Please design the panel that holds the air controls of a measuring machine, low at its front left. It carries two pressure gauges and, nearest the top, a regulator with a knob. A standing operator reads and sets them.

The panel hangs under the front rail, whose underside is 660 mm above the floor and 50 mm deep. Two M5 threads in it are 44 mm apart and 39 mm behind the rail's front face. The left leg's inner side is 37 mm from the middle between them.

Each gauge has a 40 mm body, a 46 mm bezel and a 46 mm ring nut behind. The regulator has a 30 mm neck, a 37 mm nut in front and a body 40 mm square behind. Hoses join all three from the back. Side plates 1.5 mm thick will later close both ends. The knob may be pushed with 20 N. The panel is wiped with alcohol. We build 12 a year.

Low on a stand, upright dials would look at the operator's knees. So the panel is folded like a saw blade, with three faces that each lean back 30 mm over 60 mm of height and look up by 27 degrees. Each face is about 67 mm long and 67 mm wide, which takes the 46 mm bezels. With a 1.5 mm side plate at each end the whole is 70 mm wide, and 2 mm stay free beside the leg.

One strip of 1.5 mm steel with six folds makes all three faces and the flange under the rail. It is laser-cut and bent, so 12 a year need no tool. The holes are 0.5 mm larger than the gauges' bodies and the regulator's neck.

The screws sit behind the rearmost folds, so a key reaches them straight from below before the gauges go in. A 20 N push along the knob's axis passes 59 mm from the screws and bends the flange there with 20 x 59 / 21 = 56 MPa, even without the side plates' help. White powder coat follows their welding.

The part in CadQuery (millimetres):

```python
"""Air panel. x starts midway between the screws and z at the floor; y points back, with the rail's front face at y = -606."""

import cadquery as cq

RIGHT = (1, 0, 0)


def about(half, middle=0):
    return (middle - half, middle + half)


def row(first, pitch, count):
    return tuple(first + k * pitch for k in range(count))


CLEAR = {5: 5.5}
STAND_Y = 606
STAND_TOP = 710
RAIL_H = 50
RAIL_LOW = STAND_TOP - RAIL_H
PANEL_W = 67
PANEL_T = 1.5
PANEL_LOW = 411
TOOTH_PITCH, TOOTH_RISE, TOOTH_DEPTH = 82, 60, 30
PANEL_LINE = [p for z in row(PANEL_LOW, TOOTH_PITCH, 3) for p in ((-STAND_Y, z), (TOOTH_DEPTH - STAND_Y, z + TOOTH_RISE))]
PANEL_FACES = [
    cq.Plane((0, TOOTH_DEPTH / 2 - STAND_Y, z + TOOTH_RISE / 2), RIGHT, (0, -TOOTH_RISE, TOOTH_DEPTH))
    for z in row(PANEL_LOW, TOOTH_PITCH, 3)
]
PANEL_SCREW_X, PANEL_SCREW_Y = 22, -567
GAUGE_D = 40
REGULATOR_NECK = 30


def folded(line, t, width, bend=1):
    """Sheet of thickness t along a middle line of y and z, bent with an inside radius of `bend` thicknesses."""
    points = [cq.Vector(*p) for p in line]
    normals = [cq.Vector(a.y - b.y, b.x - a.x).normalized() for a, b in zip(points, points[1:])]
    pairs = list(zip([normals[0], *normals], [*normals, normals[-1]]))
    left, right = (
        [p + (a + b) * (side * t / 2 / (1 + a.dot(b))) for p, (a, b) in zip(points, pairs)]
        for side in (1, -1)
    )
    sheet = (
        cq.Workplane("YZ")
        .workplane(offset=-width / 2)
        .polyline([(p.x, p.y) for p in right + left[::-1]])
        .close()
        .extrude(width)
    )
    for k, (a, b) in list(enumerate(pairs))[1:-1]:
        inner, outer = (left[k], right[k]) if a.cross(b).z > 0 else (right[k], left[k])
        # the inside of each bend goes first, so that the sheet never cuts through itself
        for corner, radius in ((inner, bend * t), (outer, (bend + 1) * t)):
            sheet = sheet.edges(cq.selectors.NearestToPointSelector((0, corner.x, corner.y))).fillet(radius)
    return sheet


top = RAIL_LOW - PANEL_T / 2
panel = folded([*PANEL_LINE, (-STAND_Y, top), (RAIL_H - STAND_Y, top)], PANEL_T, PANEL_W)

for face, d in zip(PANEL_FACES, (GAUGE_D, GAUGE_D, REGULATOR_NECK)):
    panel = panel.cut(
        cq.Workplane(face)
        .workplane(offset=PANEL_T / 2 + 0.5)
        .circle((d + 0.5) / 2)
        .extrude(-2 * PANEL_T)
    )

panel = panel.cut(
    cq.Workplane("XY", origin=(0, PANEL_SCREW_Y, RAIL_LOW))
    .pushPoints([(x, 0) for x in about(PANEL_SCREW_X)])
    .circle(CLEAR[5] / 2)
    .extrude(-PANEL_T)
)

result = panel
```
